- Carries an optical read head under a stage's carriage, parallel to a glass scale and with no adjustment on the stage.
- Datum: x from the carriage's middle, y from the yoke's front face, z up from the head's top face.
- Head: 20.6 x 12.7 x 8.4 mm, centred at x -23.5, y 6; two M2 threads, 3 mm deep, 9 mm apart along x.
- Carriage: flat face at z 5.7; M3 threads at x -29 and -18, y -8.5; 3.03 mm dowel holes, 5.5 mm deep, at x -30.5 and -16.5, y -3.5.
- A shim of 0.3 to 0.76 mm, nominally 0.46, goes between the two to set the head's gap.
- A payload screw that is too long could come down at x -22.5, y -1.
- Bay: x -47 to -12, back to y 14.5. Load: the head's few grams at the drive's peak of 150 N, which gives 27 m/s² with 5 kg on the carriage and some 250 m/s² with none. 300 a year.

With the nominal shim, 5.24 mm is left between head and carriage, and that is the plate's thickness over the head. It is milled from 6061-T6 flat bar and anodised black.

Parallelism comes from one set-up. A step 1.5 mm high at y -0.35 takes the head's long side, and the two dowel holes are cut with it. The dowels are pressed in 14 mm apart and stand 4.5 mm proud, so they also hold the shim captive while it is changed.

The head's M2 x 5 screws go in from above before fitting. Their counterbores are 2.6 mm deep, which hides the heads and leaves 2.4 mm of thread in the read head. The M3 screws come from below, in front of the head, where a key reaches them.

A 5 mm hole at x -22.5 gives an overlong payload screw 5.7 mm more before it could push the head towards the glass.

The part in build123d (millimetres):

```python
"""Head adapter. z = 0 is the head's seat. The step and the dowels set the head parallel to the rail, so nothing is adjusted on the stage."""

from build123d import *

CLEAR = {2: 2.4, 2.5: 2.9, 3: 3.4, 4: 4.5}
CBORE = {2: 4.3, 3: 6.5, 4: 8}
LEAD_IN = 0.3
PRESS = -0.02


def row(count, pitch, middle=0):
    return [middle + (k - (count - 1) / 2) * pitch for k in range(count)]


def span(length, middle=0):
    return middle - length / 2, middle + length / 2


SEAT_Z = 9  # top of the ribs that carry the yoke
LOWER_T = 5  # the yoke's lower plate
SLOT_H = 20
UPPER_T = 10
SHOULDER_H = 1
SLOT_Z = SEAT_Z + LOWER_T
UPPER_Z = SLOT_Z + SLOT_H
RAIL_Z = UPPER_Z + UPPER_T
YOKE_TOP = RAIL_Z + SHOULDER_H
BLOCK_TOP = 13
CARRIAGE_Y = -1
PAD_T = 12
DECK_T = 8.5  # over the read head
PAD_Z = RAIL_Z + BLOCK_TOP
TABLE_Z = PAD_Z + PAD_T
PAYLOAD_HOLES = [(x, y) for x in row(2, 45) for y in row(3, 30, CARRIAGE_Y)]  # M4, for 8 mm of screw
DOWEL_D = 3
SCALE_T = 1
SCALE_Y = 6
SCALE_SINK = 0.4
SCALE_Z = YOKE_TOP - SCALE_SINK
HEAD_W = 12.7
HEAD_H = 8.4
HEAD_X = -23.5
HEAD_GAP = 0.8
HEAD_Z = SCALE_Z + SCALE_T + HEAD_GAP
HEAD_HOLES = row(2, 9)
HEAD_SCREW_SINK = 2.6
SHIM_T = 0.46  # one of 0.3 to 0.76, chosen on the bench by the height from the carriage's seat on its guide blocks to the head's face
ADAPTER_T = TABLE_Z - DECK_T - SHIM_T - HEAD_Z - HEAD_H
ADAPTER_L, ADAPTER_Y, ADAPTER_R = 20, (-13, 10.5), 1
BENCH_Y, BENCH_H = SCALE_Y - HEAD_W / 2, 1.5  # the adapter's step, against which the head lies
ADAPTER_SCREWS = [(x, -8.5) for x in row(2, 11, HEAD_X)]
ADAPTER_PINS = [(x, -3.5) for x in row(2, 14, HEAD_X)]
RELIEF_HOLE, RELIEF_D = PAYLOAD_HOLES[1], 5  # keeps too long a payload screw off the adapter
TOP = (Align.CENTER, Align.CENTER, Align.MAX)


def patch(xs, ys, radius=0, mode=Mode.ADD):
    """A rectangle between two x and two y, in the open sketch."""
    size = abs(xs[1] - xs[0]), abs(ys[1] - ys[0])
    with Locations((sum(xs) / 2, sum(ys) / 2)):
        RectangleRounded(*size, radius, mode=mode) if radius else Rectangle(*size, mode=mode)


def rounded_patch(xs, ys, radius):
    with BuildSketch() as sketch:
        patch(xs, ys, radius)
    return sketch.sketch


def bore(d, depth):
    Cylinder(d / 2, depth, align=TOP, mode=Mode.SUBTRACT)


def pin_hole(d, depth):
    """A reamed hole with its lead-in."""
    bore(d, depth)
    Cone(d / 2, d / 2 + LEAD_IN, LEAD_IN, align=TOP, mode=Mode.SUBTRACT)


def counterbored(d, sink, depth, head_d=None):
    bore(CLEAR[d], depth)
    bore(head_d or CBORE[d], sink)


def adapter_outline():
    return rounded_patch(span(ADAPTER_L, HEAD_X), ADAPTER_Y, ADAPTER_R)


with BuildPart() as adapter:
    extrude(Pos(Z=-BENCH_H) * adapter_outline(), amount=ADAPTER_T + BENCH_H)
    with BuildSketch():
        patch(span(ADAPTER_L, HEAD_X), (BENCH_Y, ADAPTER_Y[1]))
    extrude(amount=-BENCH_H, mode=Mode.SUBTRACT)
    with Locations(*[(*p, ADAPTER_T) for p in ADAPTER_SCREWS]):
        bore(CLEAR[3], ADAPTER_T + BENCH_H)
    with Locations(*[(*p, ADAPTER_T) for p in ADAPTER_PINS]):
        pin_hole(DOWEL_D + PRESS, ADAPTER_T + BENCH_H)
    with Locations(*[(HEAD_X + x, SCALE_Y, ADAPTER_T) for x in HEAD_HOLES]):
        counterbored(2, HEAD_SCREW_SINK, ADAPTER_T)
    with Locations((*RELIEF_HOLE, ADAPTER_T)):
        bore(RELIEF_D, ADAPTER_T + BENCH_H)

result = adapter.part
```
